Our reception robot speaks through a 10 W full-range driver behind its chest grille, and the driver needs a closed volume behind it so that the voice isn't lost inside the body.

Take the back of the driver's flange as datum. The driver is 78 x 78 mm, with a 73 mm basket and a depth of 34 mm. Its four holes lie on a 63 mm square. Screws of 2.9 mm come from behind, through your part and the driver, into the chest cover. The lead is 3 mm thick and leaves toward the back.

Two frame posts stand 86 mm apart, from 28 to 52 mm behind the datum. Depth is free to 120 mm. There is no load beyond the driver's own shaking. Make 1,500 a year.

A round cup passes between the posts, and its curved wall is stiff against the driver's pressure. It is 80 mm across at the mouth, which leaves about 3 mm or more to each post, and 100 mm deep. With a 2.5 mm wall it encloses nearly 0.4 litres before the driver takes its share.

It is moulded in ABS. The cup narrows to 74 mm at its closed end, and this taper releases it from the mould. An 8 mm radius joins wall and end.

The mouth has a flange 83 mm square and 2.5 mm thick, with four 3.4 mm holes on the driver's 63 mm square. The same four screws therefore clamp box and driver together, and no others are needed. Inside the mouth there is 75 mm for the 73 mm basket. The lead leaves through a 4.4 mm hole in the middle of the closed end; the small gap round it is a leak, whose effect on the sound has to be heard in a test.

The part in FreeCAD (millimetres):

```python
"""Speaker box."""

import math

import FreeCAD as App
import Part
from FreeCAD import Vector

WALL = 2.5
M3_CLEAR = 3.4
SPEAKER_PITCH = 63
SPEAKER_BOX_D, SPEAKER_BOX_L = 80, 100

r = SPEAKER_BOX_D / 2
slope = 3 / (SPEAKER_BOX_L + 1)


def tapered(bottom, inset, radius):
    """A cone from the bottom up to z = 0, with a rounded bottom edge."""
    top_r = r - slope - inset
    cone = Part.makeCone(top_r + slope * bottom, top_r, -bottom, Vector(0, 0, bottom))
    rim = [e for e in cone.Edges if abs(e.CenterOfMass.z - bottom) < 0.001]
    return cone.makeFillet(radius, rim)


# Flange
side = SPEAKER_BOX_D + 3
flange = Part.makeBox(side, side, WALL, Vector(-side / 2, -side / 2, -WALL))
corners = [e for e in flange.Edges if abs(e.CenterOfMass.z + WALL / 2) < 0.001]
flange = flange.makeFillet(12, corners)
holes = [Part.makeCylinder(r - 1, WALL + 2, Vector(0, 0, -WALL - 1))]
for x in (-SPEAKER_PITCH / 2, SPEAKER_PITCH / 2):
    for y in (-SPEAKER_PITCH / 2, SPEAKER_PITCH / 2):
        holes.append(Part.makeCylinder(M3_CLEAR / 2, WALL + 2, Vector(x, y, -WALL - 1)))
flange = flange.cut(holes)

# Cup, with the wall thickness measured square to the slope
outer = tapered(-SPEAKER_BOX_L, 0, 8)
inner = tapered(-SPEAKER_BOX_L + WALL, WALL * math.hypot(1, slope), 8 - WALL)
cable_hole = Part.makeCylinder(2.2, WALL + 2, Vector(0, 0, -SPEAKER_BOX_L - 1))
cup = outer.cut(inner).cut(cable_hole)

result = flange.fuse(cup).removeSplitter()
Part.show(result)
```
